A cast module housing must touch the metal cage around it on both sides, so that the housing works as a shield. This spring makes the contact through a window in each side wall. Distances in mm, outwards from the wall's outer face and from the window's centre:

- Window 6.2 long, 2.3 high, in a wall 0.78 thick.
- Cage wall at +0.22; its edge slides along the window's length and may press the spring flush with the wall.
- Behind the wall, a rib 9 long is fitted last and backs the spring at -0.965.
- A circuit board's edge lies at -1.07, its underside 1.1 above the window's centre. The spring must stay in place there until the rib arrives.
- 400,000 a year, two in each module; 0 to 70 °C.

The spring has to reach from the rib, through the wall and past the cage face, so it is a bow 1.32 mm high. It stands 0.35 mm proud of the wall, and the cage presses it in by about 0.13 mm.

The cage's edge meets the round of the bow at 25° or less, so it can ride up from either end; the 36° flanks stay within the wall's thickness. The strip is 2.1 mm wide in the 2.3 mm window. At 8.27 mm overall, each foot lies about 1 mm behind the wall, so the bow can't fall out.

A 0.7 mm tag on each foot reaches up between the board's edge and the wall and holds the spring until the rib is in.

Stainless 301 spring strip, 0.07 mm thick, needs no plating and comes off a progressive die. Bend radii of 0.6 mm and more are gentle for it. Pressing the bow flush is its hardest case, and recovery from that is still to be tested.

The part in OpenSCAD (millimetres):

```openscad
/* Ground spring. The origin is at the window's centre, on the back of the feet, 0.965 behind the wall's outer face. Z points outwards; -Y, where the tags point, is up in the housing. */

$fn = 360;

SIDES = [-1, 1];
SPRING_T = 0.07;
SPRING_W = 2.1;
BOW_R = 3.7;
BOW_ANGLE = 36;
BOW_FLANK = 0.7;
SPRING_FOOT = 1;
SPRING_R = 0.6;
TAG_L = 0.7;
TAG_H = 0.7;

run = cos(BOW_ANGLE);
rise = sin(BOW_ANGLE);

SPRING_HALF = SPRING_FOOT + (SPRING_R + BOW_R + SPRING_T) * rise + BOW_FLANK * run;

// Centre heights of the foot bends and of the bow
foot_z = SPRING_R + SPRING_T;
bow_z = foot_z - (foot_z + BOW_R) * run + BOW_FLANK * rise;

function arc(centre, r, from, to) =
    let (n = ceil($fn * abs(to - from) / 360))
    [for (i = [0:n]) let (a = from + (to - from) * i / n) centre + r * [cos(a), sin(a)]];

// One side of the strip, from left to right
function side(foot_r, bow_r) = concat(
    [[-SPRING_HALF, foot_z - foot_r]],
    arc([-SPRING_HALF + SPRING_FOOT, foot_z], foot_r, 270, 270 + BOW_ANGLE),
    arc([0, bow_z], bow_r, 90 + BOW_ANGLE, 90 - BOW_ANGLE),
    arc([SPRING_HALF - SPRING_FOOT, foot_z], foot_r, 270 - BOW_ANGLE, 270),
    [[SPRING_HALF, foot_z - foot_r]]
);

function reverse(points) = [for (i = [len(points) - 1:-1:0]) points[i]];

module bow() {
    // The underside from left to right, then the top side back again
    rotate([90, 0, 0])
        linear_extrude(SPRING_W, center = true)
            polygon(concat(
                side(SPRING_R + SPRING_T, BOW_R),
                reverse(side(SPRING_R, BOW_R + SPRING_T))
            ));
}

// A tag on each foot seats between the board's edge and the housing's wall
tag_w = SPRING_W / 2 + TAG_H;

module tags() {
    for (s = SIDES)
        translate([s * (SPRING_HALF - TAG_L / 2) - TAG_L / 2, -tag_w, 0])
            cube([TAG_L, tag_w, SPRING_T]);
}

union() {
    bow();
    tags();
}
```
